- Seals a plain plastic tube, 10 mm outside, into the end of a pipe fitting on a vacuum pump.
- Datum: the fitting's end face. Its M16 x 1.5 male thread runs 11 mm back from there, round a socket with a 10.4 mm mouth.
- An O-ring, 9.5 x 1.5, lies on the tube against that face. It must be pressed both onto the tube and onto the face.
- Laboratory users undo the joint themselves to rinse the gas path, without tools.
- The tube's axis runs 16 mm from the flat side of a pump head, so nothing may reach further than 15 from the axis.
- Inside: water, ethanol and acetone vapour, from full vacuum to 1 bar gauge. Room: 5 to 40 °C.
- Two joints per pump, so 6,000 a year.

One O-ring has to seal in two directions, so the nut presses it with a 45° cone. The cone narrows from 14.1 to 10.3 mm over 1.9 mm, and drives the ring inward onto the tube and back onto the fitting's face as the nut is tightened. The 10.3 mm hole beyond it lets the tube slide through with 0.15 mm all round.

The gas adds little force: 1 bar on the ring's area gives 0.1 x π x (6.5² - 5²) = 5 N. Squeezing the ring takes more: at roughly 1 to 3 N per mm of its 36 mm, up to about 110 N. That needs 0.2 x 16 x 110 = 350 N mm in the thread and about 300 N mm for the ring's rub in the cone, so 650 / 22 = 30 N from finger and thumb on the ribs. Fingers can tighten it, so the outside is round, 21 mm across, with twelve ribs for grip in place of spanner flats. The ribs reach 11 mm from the axis, which leaves 5 mm to the pump head.

The M16 x 1.5 thread is 10 mm long, with about 2.5 mm of wall outside it. The nut is injection moulded in PVDF for the vapour's sake, with 1° of draft, and unscrewed from its thread core. PVDF remains doubtful in acetone.

CAD program (FreeCAD, mm):

```python
"""Union nut."""

from math import radians, tan

import FreeCAD as App
import Part
from FreeCAD import Vector

tube_d = 10
union_d = 16
union_len = 10


def pin(d, z0, z1, draft=1):
    """A round pin of d at z0 that narrows toward z1."""
    h = z1 - z0
    return Part.makeCone(d / 2, d / 2 - h * tan(radians(draft)), h, Vector(0, 0, z0))


body = pin(21, -union_len, 3.5)
grip = pin(2, -union_len, 2.5).translated(Vector(10, 0, 0))
grips = [grip.rotated(Vector(0, 0, 0), Vector(0, 0, 1), i * 360 / 12) for i in range(12)]
body = body.multiFuse(grips).removeSplitter()

r = tube_d / 2 + 0.15  # the cone squeezes an O-ring onto the tube and the fitting's end face
bore = Part.makeCylinder(union_d / 2, union_len, Vector(0, 0, -union_len))
bore = bore.multiFuse([
    Part.makeCone(r + 1.9, r, 1.9),
    Part.makeCylinder(r, 3.5 - 1.9, Vector(0, 0, 1.9)),
])

result = body.cut(bore).removeSplitter()
Part.show(result)
```
